A 12 mm lead screw hangs below a mounting plate and is held at both ends by the same piece, 600 of them a year.

Measured from the screw's axis:
- Mounting plate: 33 mm above. Two M4 screws come down through it at ±9 mm across the axis, and two 3 mm dowels at ±16 mm project about 6 mm.
- Fixed end: two 608 bearings (8 x 22 x 7 mm) side by side. A flat plate clamps their outer rings, with four M3 screws at 26 mm square.
- Free end: one 608, which must be able to slide.
- Bearings go in from the side away from the moving carriage.
- Thrust: 70 N along the screw, either way.
- Both axes must line up without adjustment.

Making one piece for both ends means giving it the deeper bearing seat. It is milled from 6061, with outline and seat in one set-up, so the axis is true to the mounting face.

The block is 40 wide, 53 high and 16 thick. The 22 mm seat is 13.7 deep, so two bearings (14 mm) stand 0.3 proud and the plate clamps rings, not block. At the free end a single bearing has room to slide. The lip behind is 2.3 thick with a 17 mm hole; it touches only the outer ring.

Thrust tips the block: 70 N x 33 mm = 2.3 N m. The M4 screws stand 8 mm from its edge, so they share 290 N, light for two M4.

The dowel holes are 3.02 across and 8 deep. They slip over the plate's dowels and set the position; the screws only clamp.

The part in CadQuery (millimetres):

```python
"""Bearing block. Lead screw along z, mounting plate toward +y; the bore opens at z = 16, away from the moving carriage."""

import cadquery as cq

PITCH = {2.5: 0.45, 3: 0.5, 4: 0.7, 5: 0.8, 6: 1}
BEARINGS = {"6805": (25, 28.8, 37, 7), "608": (8, 12.5, 22, 7), "684": (4, 5.6, 9, 4)}  # bore, inner ring, outside, width
LEAD_IN = 0.5
DOWEL_SLIP = 3.02
CLAMP_GAP = 0.3  # left open under what clamps a bearing ring, for the tolerance of the rings' widths
PLATE_T = 12
FOOT_SHOW = 2
INSIDE_H = 120
FLOOR_Z = FOOT_SHOW + PLATE_T
DECK_Z = FLOOR_Z + INSIDE_H
SPINE_T = 10
SPINE_Z = DECK_Z - SPINE_T
SCREW_Z = 91
HANG = SPINE_Z - SCREW_Z
BLOCK_T = 16
BLOCK_W = 40
BLOCK_LIP = 2 + CLAMP_GAP
LIP_D = 17
CAP_HOLES = 26
HANGER_SCREW = 9
HANGER_DOWEL = 16
HANGER_THREAD = 8.5
HANGER_PIN = 8


def tapped(places, d, depth):
    """Blind tapped holes, drilled three pitches deeper than their thread."""
    pitch = PITCH[d]
    return places.cboreHole(d - pitch, d, depth, depth=depth + 3 * pitch)


def seat(places, d, depth, lead=LEAD_IN):
    """Bores with a lead-in."""
    return places.cskHole(d, d + 2 * lead, 90, depth=depth)


def hanger_holes(body, thickness):
    """Screw and dowel holes in the +y face of a piece that hangs from the mounting plate."""
    face = body.faces(">Y").workplane(origin=(0, HANG, thickness / 2))
    body = tapped(face.pushPoints([(i * HANGER_SCREW, 0) for i in (-1, 1)]), 4, HANGER_THREAD)
    return seat(body.pushPoints([(i * HANGER_DOWEL, 0) for i in (-1, 1)]), DOWEL_SLIP, HANGER_PIN, 0.3)


block = (
    cq.Workplane("XY")
    .center(0, (HANG - BLOCK_W / 2) / 2)
    .rect(BLOCK_W, HANG + BLOCK_W / 2)
    .extrude(BLOCK_T)
    .edges("|Z")
    .fillet(1)
    .faces(">Z")
    .workplane(origin=(0, 0, BLOCK_T))
    .hole(LIP_D)
)
block = seat(block.pushPoints([(0, 0)]), BEARINGS["608"][2], BLOCK_T - BLOCK_LIP)
block = tapped(block.pushPoints([(0, 0)]).rarray(CAP_HOLES, CAP_HOLES, 2, 2), 3, 8)
block = hanger_holes(block, BLOCK_T)

result = block
```
